We need the lower cover of a twin air cylinder, 60 a year. It also carries two rod guides and an air manifold. Datum: middle of its top face, y to the rear.

Above is a block of 194 x 82 mm with 72 mm bores at x = ±54. It has M6 threads at (±90, ±26) and (0, 8), and 6 mm dowels standing out 6 mm at (92, -35.5) and (-92, 35.5). It takes air at (±15.5, -22). Its face has small O-rings round the middle thread and the left air way, but no main seal.

The guides are 28 mm across with a 32 x 3 mm rim, and must end flush with the top. The manifold hangs below on 8 mm lugs with 5.5 mm holes at (±37, -34) and (±37, -15). Its air ways open at (±16.5, -22), inside 9 mm O-rings.

Air reaches 0.6 MPa. The pistons also stop on this cover.

The cover must keep closing air in while other parts hang from it. It is a milled plate of 6061-T6, 194 x 82 x 14 mm.

One groove, 2.7 wide and 1.5 deep, runs round both bores and squeezes a 2 mm cord by a quarter. Air inside it can press down with 12,340 mm² x 0.6 MPa = 7.4 kN, the rods' area left out. Five M6 screws hold that, but not evenly. The plate bears on them like a beam on three supports, so the middle screw takes up to 5/8, about 4.6 kN, and the four at the ends about 0.7 kN each. A stainless M6 screw of class A2-70 yields at 20.1 mm² x 450 MPa = 9 kN, so the middle one holds too. Their heads are sunk 6.5 mm, which leaves 7.5 mm of plate under them.

Each guide's seat has a recess 33 mm wide and 3 deep at the top. The rim lies flush in it, and closing air pushes it home. A 30° lead below the recess protects a guide's O-ring as it goes in.

The four M5 threads for the manifold lie under the pressurised area. They are blind and stop 1.6 mm short of the top, as a through hole would leak. The two 5.5 mm air holes follow the block's positions and still open inside the manifold's O-rings.

The part in FreeCAD (millimetres):

```python
"""Rod cover, about the middle of its underside; the brief's datum, the top face, is at z = 14."""

import math
import FreeCAD as App
import Part
from FreeCAD import Vector

UP = Vector(0, 0, 1)
DOWN = Vector(0, 0, -1)
SIDES = (-1, 1)
PITCH = {3: 0.5, 4: 0.7, 5: 0.8, 6: 1, 8: 1.25, 10: 1.5, 12: 1.75}
CORE = {3: 2.5, 4: 3.3, 5: 4.2, 6: 5, 8: 6.8, 10: 8.5}
CLEARANCE = {3: 3.4, 4: 4.5, 5: 5.5, 6: 6.6, 8: 9, 10: 11}
CBORE_D = {6: 11, 10: 17.5}
CBORE_H = {6: 6.5, 10: 10.5}
POINT = 0.3  # a drill's point, in diameters
PLAY = 0.05
PEG_D = 6
PEG_ROOM = 7.5
SEAL_LEAD = 30  # degrees, where an O-ring enters a bore
CORE_W = 82
BORE_X = 54
BLOCK_L = 194
BLOCK_W = CORE_W
ROD_COVER_T = 14
MIDDLE_SCREW = (0, 8)
BLOCK_SCREWS = [(s * 90, t * 26) for s in SIDES for t in SIDES] + [MIDDLE_SCREW]
BLOCK_PEGS, BORE_LEAD = [(s * 92, s * 35.5) for s in SIDES], 1
ROD_COVER_PEGS = [(x, -y) for x, y in BLOCK_PEGS]
BLOCK_SEAL_D = 77
BLOCK_GROOVE = (2.7, 1.5)
RISER_X = 15.5
GLAND_D = 28
GLAND_RIM_H = 3
GLAND_SEAT_D = 33
LUG_TAP = 9.5
LUG_SCREWS = [(s * 37, y) for s in SIDES for y in (-34, -15)]
AIR_D = 5.5
AIR_Y = -22


def drilled(place, way, d, depth):
    return [
        Part.makeCylinder(d / 2, depth, place, way),
        Part.makeCone(d / 2, 0, POINT * d, place + way * depth, way),
    ]


def tapped(place, way, m, depth):
    thread = Part.makeCylinder(m / 2, depth, place, way)
    return [thread, *drilled(place, way, CORE[m], depth + 2 * PITCH[m])]


def counterbored(place, way, m, depth):
    return [
        Part.makeCylinder(CBORE_D[m] / 2, CBORE_H[m], place, way),
        Part.makeCylinder(CLEARANCE[m] / 2, depth, place, way),
    ]


def seal_face(r, z):
    """What a seal's line around both bores encloses."""
    a, b = Vector(-BORE_X, -r, z), Vector(BORE_X, -r, z)
    c, d = Vector(BORE_X, r, z), Vector(-BORE_X, r, z)
    return Part.Face(Part.Wire([
        Part.LineSegment(a, b).toShape(),
        Part.Arc(b, Vector(BORE_X + r, 0, z), c).toShape(),
        Part.LineSegment(c, d).toShape(),
        Part.Arc(d, Vector(-BORE_X - r, 0, z), a).toShape(),
    ]))


def face_groove(top, d, width, depth):
    """A plain seal groove, open at the top."""
    outer = seal_face((d + width) / 2, top - depth).extrude(UP * depth)
    inner = seal_face((d - width) / 2, top - depth).extrude(UP * depth)
    return outer.cut(inner)


part = Part.makeBox(BLOCK_L, BLOCK_W, ROD_COVER_T, Vector(-BLOCK_L / 2, -BLOCK_W / 2, 0))
part = part.cut(face_groove(ROD_COVER_T, BLOCK_SEAL_D, *BLOCK_GROOVE))

lead_h = BORE_LEAD / math.tan(math.radians(SEAL_LEAD))
holes = []
for s in SIDES:
    holes.append(Part.makeCylinder(GLAND_D / 2, ROD_COVER_T, Vector(s * BORE_X, 0, 0)))
    holes.append(Part.makeCylinder(AIR_D / 2, ROD_COVER_T, Vector(s * RISER_X, AIR_Y, 0)))
    holes.append(Part.makeCylinder(GLAND_SEAT_D / 2, GLAND_RIM_H, Vector(s * BORE_X, 0, ROD_COVER_T), DOWN))
    rim = Vector(s * BORE_X, 0, ROD_COVER_T - GLAND_RIM_H)
    holes.append(Part.makeCone(GLAND_D / 2 + BORE_LEAD, GLAND_D / 2, lead_h, rim, DOWN))
for x, y in ROD_COVER_PEGS:
    holes += drilled(Vector(x, y, ROD_COVER_T), DOWN, PEG_D + PLAY, PEG_ROOM)
for x, y in BLOCK_SCREWS:
    holes += counterbored(Vector(x, y, 0), UP, 6, ROD_COVER_T)
for x, y in LUG_SCREWS:
    holes += tapped(Vector(x, y, 0), UP, 5, LUG_TAP)
for hole in holes:
    part = part.cut(hole)

result = part.removeSplitter()
Part.show(result)
```
